A router's saddle is an upright plate, 360 mm wide, and behind it a level piece must carry the drive whose pinion, 60 mm in pitch diameter, hangs down behind a rack on the bridge, pushing with up to 2200 N sideways and 800 N backward. From the saddle's middle and rear face, the pinion's axis is 60 mm right and 129 mm back; its drive slides 2 mm either way on four M8 screws, 144 mm across by 100 mm, and a 12 mm adjusting block is centred 80 mm behind the axis. An M12 x 1 switch stands 162 mm right and 153 mm back, an oil distributor on M4 screws 130 mm left at 65 and 149 mm, oil lines pass 65 mm either side at 12 mm, and side plates and cable-chain brackets fix to its edges. At each end of the saddle's travel a shock absorber strikes a side plate 147 mm back, and through it this piece's edge; it takes up to 190 J in 23 mm. Its top is 77 mm above the bridge, where fittings reach up to 50 mm; 20 are needed yearly.

The sideways push acts at the pinion's teeth, 129 - 30 = 99 mm behind the joint, and tries to swing the piece round. Four M8 screws enter its front edge in pairs, 120 and 160 mm either side of the middle, so each pair sees 2200 x 99 / 280 = 0.8 kN. The backward push adds up to 800 x 200 / 280 = 0.6 kN to the right pair.

The shock absorbers load the joint most. 190 J over 23 mm is 8.3 kN on average, and the peak is reckoned at 1.5 times that, 12.4 kN. It acts 147 mm behind the joint, so each pair sees 12.4 x 147 / 280 = 6.5 kN. Screws of class 10.9, tightened to 23 kN each, keep the joint shut. Less the drive's own 2.2 kN, 10.2 kN is left to slide it sideways; at a friction of 0.15 the screws hold 4 x 23 x 0.15 = 13.8 kN. Class 8.8, at 16 kN each, would hold only 9.6 kN.

The plate is S235, 360 x 215 x 20 mm. Its depth ends flush with the adjusting block: 129 + 80 + 6 mm. Twenty millimetres gives the edge threads enough steel and leaves 7 mm above the bridge's fittings.

It is laser-cut from thicker plate. Both faces are then milled, because the drive must stand square to the rack, and so is the front edge that butts on the saddle. A 72 mm window lets the pinion through with the drive assembled. The threads are drilled and tapped in jigs.

CAD program (FreeCAD, mm):

```python
"""Saddle shelf. The origin is the middle of its underside: x runs right, y back, z up. The saddle's rear face is at y = -107.5."""

import math
import FreeCAD as App
import Part
from FreeCAD import Vector

X, Y, Z = Vector(1, 0, 0), Vector(0, 1, 0), Vector(0, 0, 1)
SIDES = (-1, 1)  # left, right
PITCH = {3: 0.5, 4: 0.7, 5: 0.8, 6: 1, 8: 1.25, 10: 1.5, 12: 1.75, 16: 2, 20: 2.5}
DRILL_POINT = 118
RAIL_30_HEIGHT = 45
X_PAD_H = 12
SWITCH_D = 12
REDUCER_FLANGE = 142
DRIVE_PLATE_W = REDUCER_FLANGE
DRIVE_BOLT = 8
DRIVE_BOLT_GRID = (100, 144)
DRIVE_WINDOW = 72
JACK_W = 12
JACK_GAP = 3
JACK_BOLT = 5
JACK_BOLT_PITCH = 24
JACK_BACK = DRIVE_PLATE_W / 2 + JACK_GAP + JACK_W / 2
CARRIAGE_T = 20
BEAM_Y0 = 2160
X_DRIVE_X = 60
X_DRIVE_Y = 2232
X_SWITCH_X = 162
X_SWITCH_Y = 2256
SADDLE_W = 360
SADDLE_BACK = BEAM_Y0 - X_PAD_H - RAIL_30_HEIGHT
SHELF_D = 215
SHELF_SCREW = 8
SHELF_SCREW_XS = (-160, -120, 120, 160)
CHEEK_SCREW = 5
CHEEK_SCREW_YS = (2170, 2215)
LANE = 12
Z_LANE_X = -21
Z_LANES = 5
Z_CHAIN_X = Z_LANE_X - LANE * (Z_LANES - 1) / 2
CHAIN_POST_SCREW = 6
GUIDE_PITCH = 60
CHAIN_DECK_X = 60
MANIFOLD_SCREW = 4
MANIFOLD_SCREW_PITCH = 84
SADDLE_MANIFOLD = (-130, 2210)
OIL_HOLE = 12
OIL_DROP = (65, 2115)


def row(pitch, count, middle=0):
    return [middle + pitch * (k - (count - 1) / 2) for k in range(count)]


def grid(dx, dy, x=0, y=0):
    return [(x + i * dx / 2, y + j * dy / 2) for i in SIDES for j in SIDES]


def drill_size(size):
    return round(round((size - PITCH[size]) * 10 + 0.01) / 10, 1)


def drill_depth(size, depth):
    """How deep the drill cuts its full diameter: three pitches past a blind thread."""
    return depth + 3 * PITCH[size]


def drill(body, bores):
    """Cuts the holes of a table in a body. Kinds: tapped, blind, plain."""
    cutters = []
    for kind, size, points, out, depth in bores:
        for p in points:
            top = Vector(*p)
            cutters.append(Part.makeCylinder(size / 2, depth, top, -out))
            if kind == "blind":
                r = drill_size(size) / 2
                full = drill_depth(size, depth)
                cutters.append(Part.makeCylinder(r, full - depth, top - out * depth, -out))
                cutters.append(Part.makeCone(r, 0, r / math.tan(math.radians(DRILL_POINT / 2)), top - out * full, -out))
    return body.cut(cutters)


def drive_seat(x, y, toward):
    """The shelf's holes for the pinion, its drive plate and the adjusting block (JACK); toward points to the rack."""
    def spots(points):
        return [tuple(Vector(x, y, CARRIAGE_T) + toward * across + Z.cross(toward) * along) for across, along in points]

    return [("plain", DRIVE_WINDOW, spots([(0, 0)]), Z, CARRIAGE_T),
            ("tapped", DRIVE_BOLT, spots(grid(*DRIVE_BOLT_GRID)), Z, CARRIAGE_T),
            ("blind", JACK_BOLT, spots((-JACK_BACK, along) for along in row(JACK_BOLT_PITCH, 2)), Z, 10)]


SHELF_Y = SADDLE_BACK + SHELF_D / 2
# kind, size, points, out, depth
SHELF_HOLES = [("tapped", SWITCH_D, [(X_SWITCH_X, X_SWITCH_Y - SHELF_Y, CARRIAGE_T)], Z, CARRIAGE_T),
               *drive_seat(X_DRIVE_X, X_DRIVE_Y - SHELF_Y, -Y),
               ("blind", SHELF_SCREW, [(x, -SHELF_D / 2, CARRIAGE_T / 2) for x in SHELF_SCREW_XS], -Y, 17),
               ("blind", CHAIN_POST_SCREW, [(x, SHELF_D / 2, CARRIAGE_T / 2) for middle in (Z_CHAIN_X, CHAIN_DECK_X) for x in row(GUIDE_PITCH, 2, middle)], Y, 12),
               *[("blind", CHEEK_SCREW, [(s * SADDLE_W / 2, y - SHELF_Y, CARRIAGE_T / 2) for y in CHEEK_SCREW_YS], X * s, 13) for s in SIDES],
               ("blind", MANIFOLD_SCREW, [(SADDLE_MANIFOLD[0], y - SHELF_Y, CARRIAGE_T) for y in row(MANIFOLD_SCREW_PITCH, 2, SADDLE_MANIFOLD[1])], Z, 11),
               ("plain", OIL_HOLE, [(s * OIL_DROP[0], OIL_DROP[1] - SHELF_Y, CARRIAGE_T) for s in SIDES], Z, CARRIAGE_T)]
w = SADDLE_W
h = SHELF_D
t = CARRIAGE_T
holes = SHELF_HOLES

part = Part.makeBox(w, h, t, Vector(-w / 2, -h / 2, 0))
part = drill(part, holes)

result = part.removeSplitter()
Part.show(result)
```
